Wanted: the leg that carries the front caster of a 135 kg cleaning robot. Datum is the caster's stem axis, with heights over the floor.

The caster has an M12 stem, 24 mm long, and a 50 mm swivel race, whose upper ring, 44 mm across, bears on the leg's underside at 97. A lidar hangs above, with its underside at 125. The frame is mild steel: a base plate with its underside at 258, and two rails from 208 to 258 high, 92 mm apart inside, which start 42 mm behind the axis. A bumper bar meets the leg at the same distance, 118 high, over a width of 44 mm.

The wheel touches the floor 20 mm behind the axis. It presses up with 490 N, and at a sill also pushes back with 440 N at 31.5 high. Shocks double both. The floor is wet. 300 a year.

One strip of 8 mm S235, laser-cut and bent once, makes both the foot under the lidar and the upright behind it, so no weld sits in the corner where the knock arrives. The nut on top reaches 97 + 8 + 14.4 = 119.4 and the stem 97 + 24 = 121, both under the lidar's 125.

The upright is 44 mm wide at the bumper bar, and widens to 92 mm to fill the gap between the rails, where its edges are welded. The narrow part ends 139 mm over the floor. There the sill gives 440 × 107.5 − 490 × 26 = 34.6 N m, on 44 × 8² / 6 = 469 mm³: 74 MPa, and 148 in a doubled shock, against a yield of 235.

The inside bend radius is 10 mm, more than the thickness, so the plate bends without cracking. The leg is powder coated with the frame.

The part in CadQuery (millimetres):

```python
"""Caster leg. About the front caster's stem, with x forward and z = 0 on the foot's underside, 97 over the floor; it widens up to the rails."""

import math
import cadquery as cq

BASE_Z = 258
FRONT_CASTER = dict(x=292, wheel=63, width=22, trail=20, crown=88, height=97, race=50)  # M12 stem
LEG_T = 8
LEG_BEND = 10
LEG_BACK = 32
LEG_HALF = 22
RAIL_Y, RAIL_Z = 46, 208  # half the gap between the rails, and the height of their underside over the floor

rail, top = (z - FRONT_CASTER["height"] - LEG_T - LEG_BEND for z in (RAIL_Z, BASE_Z))
half = [(LEG_HALF, 0), (LEG_HALF, 24), (RAIL_Y, rail), (RAIL_Y, top)]
bend_z = LEG_T + LEG_BEND  # height of the bend's axis, where the flange starts
outer, inner = bend_z * math.sqrt(0.5), LEG_BEND * math.sqrt(0.5)

# foot and bend
foot = (
    cq.Workplane("XZ")
    .moveTo(24, 0)
    .lineTo(-LEG_BACK, 0)
    .threePointArc((-LEG_BACK - outer, bend_z - outer), (-LEG_BACK - bend_z, bend_z))
    .lineTo(-LEG_BACK - LEG_BEND, bend_z)
    .threePointArc((-LEG_BACK - inner, bend_z - inner), (-LEG_BACK, LEG_T))
    .lineTo(24, LEG_T)
    .close()
    .extrude(LEG_HALF, both=True)
    .edges("|Z and >X")
    .fillet(8)
)

# flange, widening up to the rails
flange = (
    cq.Workplane("YZ", origin=(-LEG_BACK - bend_z, 0, bend_z))
    .polyline(half + [(-y, z) for y, z in reversed(half)])
    .close()
    .extrude(LEG_T)
    .edges("|X")
    .filter(lambda e: abs(e.Center().z - bend_z - 24) < 0.01)
    .fillet(20)
)

stem_hole = cq.Workplane("XY").circle(12.5 / 2).extrude(LEG_T)

result = foot.union(flange).cut(stem_hole)
```
